Three clamps on each robot hold a plastic cable conduit 64 across; we need the upper half, 900 a year. The lower half is a block 102 long and 15 wide. Its flat top is the datum. Two M6 screws go down through it, 44 to either side of the middle, with heads 10 across. The conduit's centre lies 5 above the top, and the block's hollow is cut to 63, so that the conduit is squeezed by 1. Yours should grip it the same way.

The moving cables may pull with 150 N, straight away from the block. The clamps are in plain view, get splashed, and are opened for service.

A bent band is the lightest way round the upper half of a conduit, and it gives a little as it grips. Stainless steel 304 stays bright without a coating that the conduit or a spanner would scratch.

The band is 1.5 thick and 15 wide, like the block. Its inside is 63 across, centred 5 above the ears, which gives the 1 mm squeeze. Short straight legs join the arc to the ears. These reach 51 from the middle, flush with the block, and have 6.6 holes at 44. The legs' outer faces stand at 33 and the inner bend takes 1.5, so a screw head keeps 4.5 of room.

A pull of 150 N puts 75 on each ear, 11 from its screw: 825 / 5.6 = 147 N/mm², below the 205 or so at which 304 yields. The blank is laser cut, its ears bent and its middle rolled.

The model, in build123d:

```python
"""Conduit strap."""

from typing import NamedTuple
from build123d import *

METRIC = {3: (0.5, 2.5, 3.4, 6.5), 4: (0.7, 3.3, 4.5, 8), 5: (0.8, 4.2, 5.5, 10), 6: (1, 5, 6.6, 11), 8: (1.25, 6.8, 9, 15), 10: (1.5, 8.5, 11, 18), 12: (1.75, 10.2, 13.5, 20), 16: (2, 14, 17.5, 26), 20: (2.5, 17.5, 22, 33)}


class Holes(NamedTuple):
    """Like holes in one face, whose Z points out of the metal."""
    face: Location
    points: list
    d: float
    depth: float
    through: bool = False
    pitch: float = 0  # tapped
    core: float = 0  # tap drill
    sink: tuple = ()  # counterbore: diameter, depth
    reamed: bool = False

    def places(self, lift=0):
        return [self.face * Pos(x, y, lift) for x, y in self.points]

    def heads(self, *frames, lift=0):
        """Where screw heads bear, on each of these copies of the piece."""
        return [frame * place for frame in frames or [ORIGIN] for place in self.places(lift - (self.sink[1] if self.sink else 0))]


def clear(face, points, m, depth, sink=0):
    return Holes(face, points, METRIC[m][2], depth, True, sink=(METRIC[m][3], sink) if sink else ())


def up(z):
    return Pos(0, 0, z)


ORIGIN = Location()
CONDUIT = 64
CLAMP_WIDTH = 15
CLAMP_POINTS = [(0, -44), (0, 44)]
CLAMP_SPAN, STRAP_THICK, STRAP_BEND, STRAP_LEG = 102, 1.5, 1.5, 5  # the leg: from an ear's underside up to the conduit's middle
CLAMP_BORE = CONDUIT - 1
STRAP_HOLES = clear(up(STRAP_THICK), [(y, x) for x, y in CLAMP_POINTS], 6, STRAP_THICK)


def corners(profile):
    """The (radius, z) points of a turned profile, with its chamfers."""
    points, out = [Vector(p[0] / 2, p[1]) for p in profile], []
    for k, p in enumerate(points):
        size = profile[k][2] if len(profile[k]) > 2 else 0
        out += [p + (q - p).normalized() * size for q in (points[k - 1], points[(k + 1) % len(points)])] if size else [p]
    return [(round(p.X, 4), round(p.Y, 4)) for p in out]


def half_section(profile):
    return Face(Wire.make_polygon([(r, 0, z) for r, z in corners(profile)]))


def turned(profile, at=ORIGIN):
    return at * Solid.revolve(half_section(profile), 360, Axis.Z)


def drill(*groups):
    """Cuts these holes in the piece that is being built. A blind thread is drilled three pitches deeper."""
    for g in groups:
        d, depth = (g.core, g.depth + 3 * g.pitch) if g.pitch and not g.through else (g.d, g.depth + 0.2 * g.through)
        mouth, step = g.sink or ((g.d, g.depth) if d != g.d else (d, 0))
        profile = [(0, 0.2), (mouth, 0.2), *([(mouth, -step), (d, -step)] if step else []), (d, -depth), (0, -depth)]
        add([turned(profile, place) for place in g.places()], mode=Mode.SUBTRACT)


inner = CLAMP_BORE / 2
with BuildPart() as strap:  # its ears lie on z = 0; the conduit runs along Y
    with BuildSketch(Plane.XZ) as band:
        with Locations((0, STRAP_LEG)):
            Circle(inner + STRAP_THICK)
        Rectangle(CLAMP_SPAN, 2 * STRAP_LEG, mode=Mode.SUBTRACT)
        Rectangle(2 * inner + 2 * STRAP_THICK, STRAP_LEG, align=(Align.CENTER, Align.MIN))
        Rectangle(CLAMP_SPAN, STRAP_THICK, align=(Align.CENTER, Align.MIN))
        with Locations((0, -40)):
            Rectangle(CLAMP_SPAN, 80, mode=Mode.SUBTRACT)
        SlotCenterToCenter(2 * STRAP_LEG, 2 * inner, rotation=90, mode=Mode.SUBTRACT)
        for x, z, radius in ((inner + STRAP_THICK, STRAP_THICK, STRAP_BEND), (inner, 0, STRAP_BEND + STRAP_THICK)):
            fillet([v for v in band.vertices() if abs(abs(v.X) - x) + abs(v.Y - z) < 0.01], radius)
    extrude(amount=CLAMP_WIDTH / 2, both=True)
    drill(STRAP_HOLES)

result = strap.part
```
